Fingers must not get between a slowly turning steel disc and the guard round it.

- Disc: 1,060 mm in diameter, 27 mm thick, turning at 1.2 rpm either way. Its rim stands out on both sides of the guard's front face.
- Guard: a flat steel face with a round opening of 1,070 mm, concentric with the disc; the face reaches out to a radius of 613 mm.
- The gap between them is 5 mm all round. It has to be closed far enough to keep a fingertip out, without a steady rub on the disc.
- A touch, if the disc runs slightly out, must do no harm to paint or finger.
- Grease from the gear behind may reach it.
- It is fitted from the front, on the finished guard.
- Four a year are needed.

A soft lip can stand closer to the disc than steel may, because a touch does no damage. The part is a flat ring of NBR, which withstands the gear's grease, 3 mm thick so that the short lip stays flat by itself.

Its bore is 1,064 mm. The lip thus reaches 3 mm in from the guard's steel edge and leaves 2 mm to the disc: too narrow for a fingertip, yet free of steady rubbing. It is a cover for the gap and does not hold oil or dust back.

The outside is 1,194 mm. That gives a band 62 mm wide to glue to the guard's face, and it ends 16 mm inside the face's rim, where nothing catches it.

For four a year it is laser-cut from sheet in one piece; a cutting die would not pay, and a joint in the ring would be a place to peel.

The model, in build123d:

```python
"""Guard seal."""

from build123d import *

SEAL_IN = 532
SEAL_OUT = 597
SEAL_T = 3
UP = (Align.CENTER, Align.CENTER, Align.MIN)


def rounds(d, z0, z1, points=((0, 0),), plane=Plane.XY, mode=Mode.ADD):
    """Round bosses from z0 to z1 on a plane."""
    with Locations(*[plane.location * Pos(x, y, min(z0, z1)) for x, y in points]):
        Cylinder(d / 2, abs(z1 - z0), align=UP, mode=mode)


def holes(d, z0, z1, points=((0, 0),), plane=Plane.XY):
    rounds(d, z0, z1, points, plane, Mode.SUBTRACT)


with BuildPart() as seal:
    rounds(2 * SEAL_OUT, 0, SEAL_T)
    holes(2 * SEAL_IN, 0, SEAL_T)

result = seal.part
```
